The robot's head turns on a micro servo, and this part holds the servo upright above the body.

Datum: the centre of the servo's case in plan, y rearward. The case is 12 x 22.6 mm. Its lugs are 32 mm long overall, with 2 mm screw holes 28 apart, and their undersides are 15.4 mm above the case's bottom. A flat three-wire lead leaves the front of the case below the lugs, and the servo is dropped in from above with its lead and plug already on.

Four pillars with M3 threads stand at (±12.75, ±9.5), their tops 13 mm above the body. The case must end above the body's surface. A circuit board's edge lies 19 mm behind the datum.

The servo stalls at 0.16 N m. Indoor use, in full view, 3,000 a year, and no money for a tool.

The height settles the thickness. The lugs rest on top of the plate, so 13 mm of pillar plus 2.5 mm of plate would put the case's bottom 0.1 mm above the body. Acrylic sheet is sold in that thickness, and laser-cutting it needs no tool. But even extruded sheet varies by about 10%, and at 2.25 mm the case would end 0.15 mm below the surface. The plate is therefore 3 mm thick, in extruded sheet. That leaves 0.6 mm under the case, and still 0.3 mm where the sheet is 10% thin.

Stall torque reaches the plate through the two lug screws: 0.16 N m over 28 mm is under 6 N at each, which is little for the sheet.

The window is 12.5 x 23 mm, about 0.2 mm clear of the case all round. The lead would jam there on the way in, so a notch 4.4 mm wide and 1.5 deep at the front lets it pass folded flat beside the case. The notch runs into the front screw's hole.

The outline is 32 x 34 mm with 3 mm corners, which stops 2 mm short of the circuit board. The pillar holes are 3.2 mm and the lug holes 2.2.

CAD program (FreeCAD, mm):

```python
"""Servo plate."""

import FreeCAD as App
import Part
from FreeCAD import Vector

BOARD_HOLE = 3.2
ACRYLIC = 3  # extruded; 10% thin, it still holds the case above the body
SERVO_HOLES = 28
PLATE, PLATE_R, PLATE_WINDOW, PLATE_SCREWS = (32, 34), 3, (12.5, 23), (25.5, 19)
PLATE_NOTCH, M2_HOLE = (4.4, 1.5), 2.2  # the lead goes through beside the case, folded flat


def block(width, height, y=0, radius=0):
    box = Part.makeBox(width, height, ACRYLIC, Vector(-width / 2, y - height / 2, 0))
    if radius:
        box = box.makeFillet(radius, [e for e in box.Edges if e.BoundBox.ZLength > ACRYLIC / 2])
    return box


plate = block(*PLATE, radius=PLATE_R)
cuts = [block(*PLATE_WINDOW)]  # SG90 window
for x in (-PLATE_SCREWS[0] / 2, PLATE_SCREWS[0] / 2):
    for y in (-PLATE_SCREWS[1] / 2, PLATE_SCREWS[1] / 2):
        cuts.append(Part.makeCylinder(BOARD_HOLE / 2, ACRYLIC, Vector(x, y, 0)))
cuts.append(Part.makeCylinder(M2_HOLE / 2, ACRYLIC, Vector(0, SERVO_HOLES / 2, 0)))

# the lead's notch, open into the front screw's hole
cuts.append(block(PLATE_NOTCH[0], 2 * PLATE_NOTCH[1], -PLATE_WINDOW[1] / 2, 0.5))
r = M2_HOLE / 2
front = -SERVO_HOLES / 2
back = front + SERVO_HOLES - PLATE_WINDOW[1]
slot = Part.Wire([
    Part.LineSegment(Vector(-r, back, 0), Vector(-r, front, 0)).toShape(),
    Part.Arc(Vector(-r, front, 0), Vector(0, front - r, 0), Vector(r, front, 0)).toShape(),
    Part.LineSegment(Vector(r, front, 0), Vector(r, back, 0)).toShape(),
    Part.LineSegment(Vector(r, back, 0), Vector(-r, back, 0)).toShape(),
])
cuts.append(Part.Face(slot).extrude(Vector(0, 0, ACRYLIC)))

for tool in cuts:
    plate = plate.cut(tool)

result = plate.removeSplitter()
Part.show(result)
```
